We need the piece that joins a slewing spindle to the post above it on a lifting manipulator. Take the joint plane as datum.

The spindle's 110 mm shaft comes up through the piece. Its 151.7 mm head, 18 mm thick, lies on top of the joint plane, with twelve 13.5 mm holes on a 131 mm circle. Around the head, on the same plane, sits the post's flange: 240 mm outside, 152 mm bore, 20 mm thick, with eight 13.5 mm holes on a 214 mm circle, the first 22.5 degrees from a spindle hole. All screws are M12 and come from above.

Fixed screw heads pass underneath, 40 mm below the plane. The joint carries 5.7 kN m of overturning from any side as the arm turns. Indoors, some dust. 60 a year.

Both neighbours sit on one plane and are screwed from above, so a flat ring with two circles of M12 threads does the job. I cut the blank from S235 plate by laser, then turn, drill and tap it.

The outside is 240 mm, to match the post's flange. The bore is 110.1 mm, a close fit that centres the ring on the shaft.

Thickness follows from bending. The worst post screw pulls 4 x 5,700 / (8 x 0.214) = 13.3 kN, 31 mm outside the edge of the spindle's head. Each screw has about 60 mm of ring there, so 20 mm of plate sees 104 MPa, well under yield. It also gives the threads 20 mm of length and stays 20 mm above the screw heads below. Edges are chamfered 1 mm in the bore and 1.5 mm outside.

The part in CadQuery (millimetres):

```python
"""Spindle flange; z = 0 is its underside, and the joint plane is its top face, at z = 20."""

import cadquery as cq

FLANGE_D, FLANGE_T, FLANGE_PCD, FLANGE_SCREWS = 240, 20, 214, 8  # the post's screw heads stand 8 clear of the 180 mm tube on the post's flange, beside its 6 mm fillet weld
SLEW_SEAL = (110, 140, 12)  # shaft seal DIN 3760 on the spindle's shaft, below this ring: shaft, outside, width
SPINDLE_PCD = 131
SPINDLE_SCREWS = 12

bore = SLEW_SEAL[0] + 0.1
flange = (
    cq.Workplane("XY")
    .circle(FLANGE_D / 2)
    .circle(bore / 2)
    .extrude(FLANGE_T)
    .edges(cq.selectors.RadiusNthSelector(-1))
    .chamfer(1.5)
    .edges(cq.selectors.RadiusNthSelector(0))
    .chamfer(1)
)
flange = (
    flange.faces(">Z")
    .workplane(origin=(0, 0, 0))
    .polarArray(SPINDLE_PCD / 2, 0, 360, SPINDLE_SCREWS)
    .hole(12)
    .faces(">Z")
    .workplane(origin=(0, 0, 0))
    .polarArray(FLANGE_PCD / 2, 180 / FLANGE_SCREWS, 360, FLANGE_SCREWS)
    .hole(12)
)

result = flange
```
